On a photographing robot, the camera mast's two uprights have to stand behind the upper deck, while the only posts that can carry them end under it. This part joins them.

Positions are from the point midway between the posts, with y to the rear.

- Posts: x = ±86, y = 0. Uprights: x = ±16, y = 68. All are 25.4 mm square aluminium profile, with an M6 thread in the middle of the end.
- A 6 mm acrylic deck lies between the posts and this part. Its rear edge is at y = 51 on the centre line.
- The uprights stand on top of the part.
- They carry 2.7 kg. A push on the camera adds 65 N, fore or aft, 483 mm above the uprights' feet.
- The camera's aim mustn't sag.
- Indoor use, 10 a year.

The push decides the thickness: 65 x 483 = 31.4 N m has to pass from the uprights into the plate. Across the uprights' screw holes, the plate keeps 82 mm of metal. At 8 mm that gives 31,400 / 875 = 36 MPa. A 3 mm plate would reach 255 MPa, above the yield of 5052-H32, and would sway long before.

So it is a flat plate, laser-cut from 8 mm sheet and deburred by tumbling. Bent flanges could make a thinner one stiff. Bent down, they would get in the way of the deck below; bent up, they would clear it, but for 10 a year a flat plate without bends is simpler to make.

The outline follows the load: 200 mm wide at the posts, tapering toward the uprights, with 14 mm beyond the hole centres at front and rear and 6 mm corner radii. The holes are 6.6 mm for M6. The uprights' screws come from below, and at y = 68 their heads clear the acrylic's edge by about 12 mm, so the deck needs no cut-outs.

The part in FreeCAD (millimetres):

```python
"""Foot plate."""

import FreeCAD as App
import Part
from FreeCAD import Vector

SIDES = (-1, 1)  # the robot's right and left
CLEAR = {3: 3.4, 4: 4.5, 5: 5.5, 6: 6.6}
POST_X = 86
POST_Y = (-86, 172)
FOOT_T, FOOT_MARGIN = 8, 14
UPRIGHT_X = 16
UPRIGHT_Y = 240

reach = UPRIGHT_Y - POST_Y[1]
half = [(POST_X + FOOT_MARGIN, -FOOT_MARGIN), (POST_X + FOOT_MARGIN, FOOT_MARGIN), (UPRIGHT_X + FOOT_MARGIN + 4, reach + FOOT_MARGIN)]
points = [Vector(x, y, 0) for x, y in half + [(-x, y) for x, y in reversed(half)]]
plan = Part.Face(Part.makePolygon(points + points[:1]))
plate = plan.extrude(Vector(0, 0, FOOT_T))
corners = [e for e in plate.Edges if abs(e.CenterOfMass.z - FOOT_T / 2) < 1e-4]
plate = plate.makeFillet(6, corners)

holes = [
    Part.makeCylinder(CLEAR[6] / 2, FOOT_T + 2, Vector(s * x, y, -1))
    for s in SIDES
    for x, y in ((POST_X, 0), (UPRIGHT_X, reach))
]
plate = plate.cut(holes)

result = plate
Part.show(result)
```
